Paint mist must stay out of a small motor housing that tilts with a spray gun. Design the removable cover for its rear opening.

Measured from the tilt axis, which crosses the housing's centre line:
- The housing is a frame 76 wide, from 77 below the axis to 123 above it.
- Its opening is 60 x 184, which leaves a flat rim 8 mm wide all round.
- The rim has six M3 threads, 8 deep, at 34 either side of the centre line and at heights -60, 25 and 108.
- The motor and gearbox inside stay 5 mm behind the rim.
- The cover carries no load, but its mass rides on the gun's tilt drive.
- It is wiped with cleaner and taken off for service. 40 a year.

A flat plate is enough, because nothing inside stands out past the rim. I cut it by laser from 2 mm 6061-T6. It weighs about 76 x 200 x 2 mm³ x 0.0027 g/mm³ = 82 g; steel would put some 240 g on the tilt drive.

The outline follows the housing, 76 x 200 with R1 corners. It covers the full 8 mm rim and leaves no ledge where paint collects. Six 3.4 mm holes match the M3 threads. They lie at most 85 mm apart along each side, so a 2 mm plate stays down on the rim between them. The holes are 2.3 mm from the plate's edge, which is enough for screws that only hold a cover.

The model, in build123d:

```python
"""Head cover."""

from build123d import *

CLEAR = {3: 3.4, 4: 4.5, 5: 5.5, 6: 6.6, 8: 9, 10: 11}
SHEET = 2
HEAD_W = 76
HEAD_BELOW = 77
HEAD_ABOVE = 123
HEAD_SCREWS = [(x, z) for x in (-34, 34) for z in (-60, 25, 108)]
RIGHT = (1, 0, 0)
BACK = (0, 1, 0)
UP = (0, 0, 1)
DOWN = (0, 0, -1)
ADD, CUT = Mode.ADD, Mode.SUBTRACT
ON_BASE = (Align.CENTER, Align.CENTER, Align.MIN)


def at(origin=(0, 0, 0), z=UP, x=None):
    """A place: its origin, and where its z and x axes point."""
    return Plane(origin, x_dir=x or (BACK if abs(z[0]) > 0.99 else RIGHT), z_dir=z).location


def level(points, z=0):
    return [(x, y, z) for x, y in points]


def rod(d, length, points=((0, 0, 0),), way=UP, mode=ADD):
    with Locations(*(at(p, way) for p in points)):
        Cylinder(d / 2, length, align=ON_BASE, mode=mode)


def drill(d, depth, points, way=DOWN):
    rod(d, depth, points, way, CUT)


def outline(points, radius=0, plane=Plane.XY):
    with BuildSketch(plane) as shape:
        with BuildLine():
            Polyline(*points, close=True)
        make_face()
        if radius:
            fillet(shape.vertices(), radius)
    return shape.sketch


def flat(x0, x1, y0, y1, thickness, radius=2):
    """A plate on z = 0."""
    extrude(outline([(x0, y0), (x1, y0), (x1, y1), (x0, y1)], radius), thickness, dir=UP)


with BuildPart() as cover:
    flat(-HEAD_W / 2, HEAD_W / 2, -HEAD_BELOW, HEAD_ABOVE, SHEET, 1)
    drill(CLEAR[3], SHEET, level(HEAD_SCREWS, SHEET))

result = cover.part
```
